- Guides one end of a pallet bar as it rises 35 mm, and keeps the bar from being lifted out.
- Datum: the bar's underside when down, on the pin's axis.
- The bar takes an M8 countersunk screw from above.
- Below sits a fixed bronze bush, 20 mm bore, 10 mm long, its top at the datum. Bar and bush positions may differ by some tenths, and a bar may rise unevenly.
- An M4 screw points at the axis from the side, 13.5 mm below the datum, its tip 7 mm from the axis. It must stop the bar 1 mm past full lift.
- A drive chain runs 56 mm below the datum.
- Side load: 660 N, a quarter of the force that stops a 1500 kg pallet from 1.23 m/s in 0.7 s, with the bar raised.
- Dusty, dry.
- 800 a year.

A close fit would wedge when one end of the bar leads, so the pin is 19 mm in the 20 mm bush. The 1 mm of play also takes up position errors.

Length is bounded from both sides. At the stop, 36 mm up, the pin must still fill the 10 mm bush, which asks 46 mm; the chain allows 56 mm. It is 54 mm long.

A slot 8 mm wide and 4 mm deep runs from 10.5 to 51.5 mm below the top. The M4 screw reaches 2.5 mm into it and meets the lower end after 36 mm of lift. A hook spanner in the same slot holds the pin while its M8 screw is tightened.

With the bar up, 660 N at 40 mm from the bush's middle gives 26 N m, at most about 55 MPa in the slotted section. C45 is ample. The pin is turned and tapped, its slot milled, and it is blackened.

CAD program (build123d, mm):

```python
"""Guide pin. A hook spanner in its slot holds it while it is screwed to its bar."""

from build123d import *

LEAD_IN = 0.5
PITCH = {3: 0.5, 4: 0.7, 5: 0.8, 6: 1, 8: 1.25, 10: 1.5, 14: 2, 16: 1.5, 18: 1, 22: 1.5}  # M16, M18 and M22 are fine
WALL_TOP = 144
PIN_D = 20
PIN_L = 54
PIN_PLAY = 1
OVERTRAVEL = 1
KEEPER_Z, KEEPER_SLOT = 130.5, (8, 4)  # a screw in a slot of this width and depth keeps a pin in
THROW = 35


def facing(origin, normal, across=None):
    """A plane, or with .location a place, whose z is the normal."""
    return Plane(origin, x_dir=across or ((1, 0, 0) if abs(normal[2]) > 0.5 else (0, 0, 1)), z_dir=normal)


def outline(corners, plane=Plane.XY):
    """A closed sketch through (x, y) or (x, y, radius)."""
    with BuildSketch(plane) as sketch:
        Polygon(*[c[:2] for c in corners], align=None)
        for x, y, radius in (c for c in corners if len(c) > 2):
            fillet(sketch.vertices().sort_by_distance((x, y, 0))[0], radius)
    return sketch.sketch


def broken(profile):
    """A turned profile of (diameter, z) or (diameter, z, chamfer) as plain (radius, z) corners."""
    points, out = [Vector(p[0] / 2, p[1]) for p in profile], []
    for k, (p, given) in enumerate(zip(points, profile)):
        near = (points[k - 1], points[(k + 1) % len(points)])
        out += [p + (q - p).normalized() * given[2] for q in near] if len(given) > 2 else [p]
    return [(p.X, p.Y) for p in out]


def turn(profile, mode=Mode.ADD, plane=Plane.XY):
    """Revolves a profile about the normal of the plane."""
    section = Plane(plane.origin, x_dir=plane.x_dir, z_dir=-plane.y_dir)
    revolve(outline(broken(profile), section), Axis(plane.origin, plane.z_dir), mode=mode)


def drill(spots, normal, d, depth):
    """Holes from points on a face whose outward normal is given."""
    with Locations(*[facing(p, normal).location for p in spots]):
        Cylinder(d / 2, depth, align=(Align.CENTER, Align.CENTER, Align.MAX), mode=Mode.SUBTRACT)


def tap(spots, normal, d, depth):
    """Blind threads, with the core hole three pitches deeper."""
    drill(spots, normal, d, depth)
    drill(spots, normal, round(d - PITCH[d] + 0.01, 1), depth + 3 * PITCH[d])


UP = (0, 0, 1)
RIGHT = (1, 0, 0)
PIN_PROFILE = [(0, -PIN_L), (PIN_D - PIN_PLAY, -PIN_L, 1), (PIN_D - PIN_PLAY, 0, LEAD_IN), (0, 0)]
KEEPER_TOP, KEEPER_LOW = KEEPER_Z - WALL_TOP + 3, KEEPER_Z - WALL_TOP - THROW - OVERTRAVEL - 2  # the ends of the slot

side = (PIN_D - PIN_PLAY) / 2
with BuildPart() as pin:
    turn(PIN_PROFILE)
    tap([(0, 0, 0)], UP, 8, 12)
    with BuildSketch(facing((side, 0, (KEEPER_TOP + KEEPER_LOW) / 2), RIGHT)) as slot:
        SlotOverall(KEEPER_TOP - KEEPER_LOW, KEEPER_SLOT[0])
    extrude(slot.sketch, -KEEPER_SLOT[1], mode=Mode.SUBTRACT)

result = pin.part
```
